Two camera modules must keep their distance and direction, or the robot's depth vision needs calibrating again. Design the piece that joins them behind the face.

Take x from the middle of the face and y from the line through both lenses. The lenses stand at x = ±35. Each module is 14 wide and 20 high, lies against the rear, and has a round lens holder of 9.8 that points forward; its M2 screws sit at y = ±7.5.

The plastic face frame offers two pins, about 2.35 thick, at x = ±10, and two bosses for ST2.2 screws at x = ±20. All four lie on y = 0.

The piece passes through an opening in the head: 86.5 wide in all, 21 high at the ends, but only 12 high between x = ±24.7. Expect temperature swings of 20 K indoors and only a few grams of load. Yearly need: 1,000.

Plastic would move too much: over 70 mm and 20 K, polycarbonate grows about 0.09 mm and aluminium 0.03 mm. I use 3 mm 5052 sheet, laser-cut, with the small holes drilled and tapped in a jig. Sheet leaves both cameras on one flat face.

The bar is 85 mm long. Its ends are 20 mm high, to back the whole module, and the waist is 11 mm, to pass the narrow part of the opening. Bores of 10 mm clear the lens holders by 0.1 mm all round. Between each bore and the M2 threads 1.5 mm of metal remains, and as much outside them.

Pin and screw holes are all 2.5 mm. The bar touches the frame only within 20 mm or so of the middle, so a frame that warps at its ends doesn't bend the line between the cameras.

The part in CadQuery (millimetres):

```python
"""Camera bar. Here the line through both lenses lies at y = 38, and the cameras lie against the face at z = 0."""

import cadquery as cq

SIDES = (-1, 1)
STEREO_BASE = 70
EYE_Y = 38
EYES = [(s * STEREO_BASE / 2, EYE_Y) for s in SIDES]
BAR_SCREWS, BAR_PINS = [(s * 20, EYE_Y) for s in SIDES], [(s * 10, EYE_Y) for s in SIDES]
BAR_L = 85
BAR_END = 16
BAR_W = 20
BAR_WAIST = 11
BAR_T = 3
CAMERA_HOLES = 15
HOLDER_D = 9.8
CAMERA_SCREWS = [(x, y + s * CAMERA_HOLES / 2) for x, y in EYES for s in SIDES]

result = (
    cq.Workplane("XY")
    .moveTo(0, EYE_Y)
    .rect(BAR_L - BAR_END, BAR_WAIST)
    .extrude(BAR_T)
    .pushPoints([(s * (BAR_L - BAR_END) / 2, EYE_Y) for s in SIDES])
    .rect(BAR_END, BAR_W)
    .extrude(BAR_T)
    .edges("|Z")
    .fillet(2)
    .pushPoints(EYES)
    .circle(HOLDER_D / 2 + 0.1)
    .cutBlind(BAR_T)
    .pushPoints(BAR_SCREWS + BAR_PINS)
    .circle(1.25)
    .cutBlind(BAR_T)
    .pushPoints(CAMERA_SCREWS)
    .circle(1)
    .cutBlind(BAR_T)
)
```
